This part forms the outer wall and the top of the left oil tank, 60 a year.

Datum: front edge of the base plate, its upper face, and the machine's middle plane. The base is 1,558 mm long. The tank's inner wall stands 170 to 174 mm from the middle plane and is 219 mm high. End plates stand at 8 and 1,508 mm.

Two engine mounts stand on the top at 758 and 1,098 mm, 235 mm from the middle, on discs 80 mm across. Each carries 0.55 kN, and shocks triple it. A hood frame stands on the top too, 316 to 324 mm from the middle.

At the rear, a tail panel laps the inside of the outer wall from 1,526 mm on, and rises past the tank's top to 375 mm. It is held by two M8 bolts with nuts at 1,542 mm, 31 and 177 mm up. The tank must stay oil-tight.

Every seam on an oil tank can leak, so wall and top are one sheet with a bend where a corner weld would be. It is 4 mm S235, laser-cut and bent to a 5 mm inner radius.

The outer wall stands 330 mm from the middle plane, which puts the hood frame on the top close beside this wall. The top is 223 mm above the base and reaches inward to 170 mm, so it rests on the inner wall's upper edge.

The mount discs lie 21 mm from the inner wall and 51 mm from the outer one. The sheet spans little there, and the walls take the load.

The sheet runs the full 1,558 mm, but the top stops at 1,522 mm. Only the wall goes on, slightly lower, as a lap for the tail panel. Without a top over it, the panel can rise past, and the nuts behind its two 9 mm holes can be reached.

CAD program (CadQuery, mm):

```python
"""Near tank shell, on the machine's left, which is -Y. The brief's datum lies at x = 1402, y = 0, z = 553."""

import cadquery as cq

CLEAR = {3: 3.4, 4: 4.5, 6: 6.6, 8: 9, 10: 11, 12: 13.5, 14: 15.5, 16: 17.5}  # clearance holes, ISO 273 medium
DECK_Z = 545
BASE_X = (1402, 2960)
BASE_T = 8
FLOOR_Z = DECK_Z + BASE_T
TANK_Y, TANK_TOP, TANK_T, TANK_R = (170, 330), 776, 4, 5  # two tanks of 50 litres with the engine's well between them
TAIL_X = 2928
TAIL_TANK_BOLTS = [(2944, 730), (2944, 584)]

inner, outer = TANK_Y
bend = TANK_R + TANK_T

part = (
    cq.Workplane("YZ", origin=(BASE_X[0], 0, 0))
    .moveTo(-outer, FLOOR_Z)
    .lineTo(-outer, TANK_TOP - bend)
    .tangentArcPoint((bend - outer, TANK_TOP), relative=False)
    .lineTo(-inner, TANK_TOP)
    .lineTo(-inner, TANK_TOP - TANK_T)
    .lineTo(bend - outer, TANK_TOP - TANK_T)
    .tangentArcPoint((TANK_T - outer, TANK_TOP - bend), relative=False)
    .lineTo(TANK_T - outer, FLOOR_Z)
    .close()
    .extrude(BASE_X[1] - BASE_X[0])
)

# the wall runs on over the tail panel
notch = (
    cq.Workplane("XY")
    .box(BASE_X[1] - TAIL_X + 4, outer - inner, 14, centered=False)
    .translate((TAIL_X - 4, -outer, TANK_TOP - 14))
)
part = part.cut(notch)

bolt_holes = (
    cq.Workplane("XZ", origin=(0, -outer, 0))
    .pushPoints(TAIL_TANK_BOLTS)
    .circle(CLEAR[8] / 2)
    .extrude(-TANK_T)
)
result = part.cut(bolt_holes)
```
